Between a toy robot's left shoulder and elbow sits a two-part upper arm; this is its back half, which must also carry the elbow's pivot. The arm's centre line runs outwards and down from the shoulder's centre, 41.5° from vertical, with the seam in its plane. Along it, a 4.6 mm post crosses the seam at 7.4 mm, in a slot 7.9 mm wide and 3.9 mm thick; the shoulder ends at 12 mm; the front half has a 4.6 mm screw post at 16.4 mm, 1.2 mm past the seam; and the elbow's centre is at 30 mm. There a 19.4 mm ball, which can be bored to suit, turns forwards by 90° about a side-to-side axis against a 6 × 1.5 mm O-ring. The forearm may be pulled with 90 N in any direction, up to 44 mm below the elbow. Annual quantity: 100,000.

The pivot decides this part. If the seam split it, two half-rounds would depend on the screw to stay together. So the whole stub grows from this half, out of a block that steps 4.5 mm into the front half's side.

The stub has an 8 mm journal, a 10 mm flange that keeps the ball on, and a 6 mm seat for the O-ring. Two tabs stand 0.9 mm proud of the flange and end the elbow's travel. A 3.2 mm core hole thins it. A downward 90 N at its tip, 9 mm out, gives the root 810/49 = 17 MPa. Sideways at 44 mm it gives 81 MPa, which ABS does not survive: it yields at about 40 MPa. So this half is moulded in nylon with 30% glass fibre (PA66-GF30), which bears about 120 MPa even when moist, 1.5 times that stress. It is gated at the block, so that no weld line crosses the stub's root. The glass calls for a hardened mould, and leaves the surface a little duller than that of ABS.

The rest is a black shell, 1.5 mm thick and about 22 mm wide, cut back to a 9.9 mm radius round the elbow. At the top, a 1.9 mm thick tongue fills half of the shoulder's slot. One 2.3 mm screw enters from behind.

CAD program (CadQuery, mm):

```python
"""Left upper arm back, moulded in PA66-GF30: ABS would yield at the root of the stub."""

from math import cos, hypot, pi, radians, sin, tan
import cadquery as cq

LIMB_WALL = 1.5
DRAFT = 0.6
WINDOW_DRAFT = 3
LEAD_IN = 0.3
FRONT, BACK = -1, 1
SCREW_CLEAR, SCREW_BORE, SCREW_POST, SCREW_FLOOR = 2.6, 4.8, 4.6, 1.4
WELL_WALL, SPIGOT, POST_PLAY = 1.2, 1.2, 0.35
UPPER_ARM, ARM_SPREAD = 30, 41.5
ELBOW_X, ELBOW_Z = UPPER_ARM * sin(radians(ARM_SPREAD)), -UPPER_ARM * cos(radians(ARM_SPREAD))
UPPER = tuple((z, half, 7, 4.5) for z, half in ((-11, 11), (-20, 10.8), (-29, 10.4)))
COLLAR_END = 12
ARM_END, ARM_SCREW, ARM_TENON = 27.2, 16.4, 7.4  # along the upper arm
TENON_HALF, TENON_WIDE = 1.9, 7.8
ELBOW_D = 19.4
STUB = ((8, -5.6), (10, -3.6), (6, -0.9))  # journal, flange and O-ring seat: diameter, end
STUB_ROOT, STUB_BORE, STUB_TAB = -10.2, 3.2, (3.8, 5.9)  # width and reach of the two stop tabs
STUB_BLOCK = STUB[0][0] / 2 + 0.5  # the stub grows from a block that reaches so far up and into the front half
AT_ELBOW = (ELBOW_X, 0, ELBOW_Z)
ARM_SCREW_AT = (ARM_SCREW * sin(radians(ARM_SPREAD)), -ARM_SCREW * cos(radians(ARM_SPREAD)))


def slab(x0, x1, z0, z1, end, draft):
    """A rectangle extruded along y from the parting plane. With draft it narrows toward its end."""
    wide, high, by = x1 - x0, z1 - z0, abs(end) * tan(radians(draft))
    return (
        cq.Workplane("XZ", origin=((x0 + x1) / 2, 0, (z0 + z1) / 2))
        .rect(wide, high)
        .workplane(offset=-end)
        .rect(wide - 2 * by, high - 2 * by)
        .loft(ruled=True)
    )


def rod(start, end, d, draft=0):
    """A round pin or hole, d across at its start. With draft it narrows toward its end."""
    start = cq.Vector(*start)
    way = cq.Vector(*end) - start
    length = way.Length
    if draft:
        solid = cq.Solid.makeCone(d / 2, d / 2 - length * tan(radians(draft)), length, start, way)
    else:
        solid = cq.Solid.makeCylinder(d / 2, length, start, way)
    return cq.Workplane(obj=solid)


def along_arm(body):
    """Its -z runs from the left shoulder to the elbow."""
    return body.rotate((0, 0, 0), (0, 1, 0), -ARM_SPREAD)


def skin(side, inset=0):
    """Half of a lofted body, on one side of its parting plane; inset moves its surface inward."""
    sections = []
    for k, (z, half, depth, n) in enumerate(UPPER):
        before, after = UPPER[max(k - 1, 0)], UPPER[min(k + 1, len(UPPER) - 1)]
        half -= inset * hypot(1, (after[1] - before[1]) / (after[0] - before[0]))
        depth -= inset
        lean, points = tan(radians(DRAFT)) * depth, []
        for t in (i * pi / 12 for i in range(13)):
            full = (abs(cos(t)) ** n + abs(sin(t)) ** n) ** (-1 / n)
            u, v = cos(t) * full, round(sin(t) * full, 9)
            points.append((u * (half - lean * v), side * depth * v))
        tangents = [(-lean * pi / 12, side * way * depth * pi / 12) for way in (1, -1)]
        sections.append(
            cq.Workplane("XY", origin=(0, 0, z))
            .spline(points, tangents=tangents, parameters=list(range(13)), scale=False)
            .close()
            .val()
        )
    faces = cq.Solid.makeLoft(sections).Faces()
    faces.sort(key=lambda f: f.BoundingBox().ylen)
    parting = cq.Face.makeFromWires(faces[0].outerWire())
    solid = cq.Solid.makeSolid(cq.Shell.makeShell([parting, *faces[1:]])).fix()
    return cq.Workplane(obj=solid)


def upper_arm_body(side, inset=0):
    """Half of an upper arm, cut away round the elbow."""
    length = slab(-15, 15, -ARM_END + inset, -COLLAR_END - 0.05 - inset, side * 9, DRAFT)
    socket = rod((0, 0, 0), (0, side * 9, 0), ELBOW_D + 0.4 + 2.5 * inset, -DRAFT)
    below = slab(-20, 20, -20, inset - STUB[0][0] / 2 - 0.3, side * 9, -DRAFT)
    return (
        along_arm(skin(side, inset).intersect(length))
        .cut(socket.translate(AT_ELBOW))
        .cut(below.translate(AT_ELBOW))
    )


def stub_block(side):
    """The inner corner of the upper arm, where the seam steps forward round the root of the stub."""
    end, draft = (-STUB_BLOCK, WINDOW_DRAFT + DRAFT) if side == FRONT else (9, -DRAFT)
    return slab(-25, -5, -9, STUB_BLOCK, end, draft).translate(AT_ELBOW)


def make_stub():
    """The stub that the elbow turns on, with its two stop tabs."""
    (journal, x0), (flange, x1), (seat, x2) = STUB
    tabs = cq.Workplane("XY").box(x1 - x0 - 0.1, STUB_TAB[0], 2 * STUB_TAB[1]).translate(((x0 + x1) / 2, 0, 0))
    return (
        cq.Workplane("XY")
        .polyline([
            (STUB_ROOT, 0), (STUB_ROOT, journal / 2), (x0, journal / 2),
            (x0 + 0.03, flange / 2), (x1 - 0.03, flange / 2), (x1, seat / 2),
            (x2 - LEAD_IN, seat / 2), (x2, seat / 2 - LEAD_IN), (x2 + 0.05, 0),
        ])
        .close()
        .revolve(360, (0, 0, 0), (1, 0, 0))
        .union(tabs)
        .translate(AT_ELBOW)
    )


def make_tenon():
    """The tongue that reaches into the shoulder, with room for a screw post."""
    slot_end = COLLAR_END - 2
    root = (
        cq.Workplane("XZ", origin=(0, 0, -(COLLAR_END + 1 + ARM_TENON) / 2))
        .rect(TENON_WIDE, COLLAR_END + 1 - ARM_TENON)
        .extrude(-TENON_HALF)
    )
    hole = (
        cq.Workplane("XZ", origin=(0, 0, -ARM_TENON))
        .circle((SCREW_POST + POST_PLAY) / 2)
        .extrude(-TENON_HALF)
    )
    return (
        cq.Workplane("XZ", origin=(0, 0, -(ARM_TENON + slot_end) / 2))
        .slot2D(slot_end - ARM_TENON + TENON_WIDE, TENON_WIDE, 90)
        .extrude(-TENON_HALF)
        .union(root)
        .cut(hole)
    )


def at_screw(y):
    """The point at y on the axis of the arm's screw."""
    return (ARM_SCREW_AT[0], y, ARM_SCREW_AT[1])


def make_well():
    """The boss that takes a screw's head, cut off where it runs into a wall."""
    room = upper_arm_body(BACK, LIMB_WALL / 2).union(cq.Workplane("XZ").rect(300, 300).extrude(150))
    return rod(at_screw(0), at_screw(9), SCREW_BORE + 2 * WELL_WALL, -DRAFT).intersect(room)


def make_well_bore():
    """What is hollow in a well: the socket that centres the post, the hole for the shank and the room for the head."""
    head = rod(at_screw(SPIGOT + SCREW_FLOOR), at_screw(9), SCREW_BORE, -DRAFT)
    shank = rod(at_screw(0), at_screw(9), SCREW_CLEAR)
    socket = rod(at_screw(SPIGOT), at_screw(0), SCREW_POST + 0.15, -3)
    return head.union(shank).union(socket)


def make_left_upper_arm_back():
    """The back half carries the stub that the elbow turns on."""
    # the rib on its outer face
    rib = (
        cq.Workplane("YZ", origin=(9, 0, -19.5))
        .rect(5.2, 9)
        .extrude(6)
        .edges("|X")
        .fillet(1.2)
    )
    stub_bore = rod((0, 0, 0), (STUB_ROOT + 0.4, 0, 0), STUB_BORE, DRAFT).translate(AT_ELBOW)
    return (
        upper_arm_body(BACK)
        .union(along_arm(skin(BACK, -0.5).intersect(rib)))
        .cut(upper_arm_body(BACK, LIMB_WALL).cut(stub_block(BACK)))
        .union(along_arm(make_tenon()))
        .union(make_well())
        .union(upper_arm_body(FRONT).intersect(stub_block(FRONT)))
        .union(make_stub())
        .cut(make_well_bore())
        .cut(stub_bore)
    )


result = make_left_upper_arm_back()
```
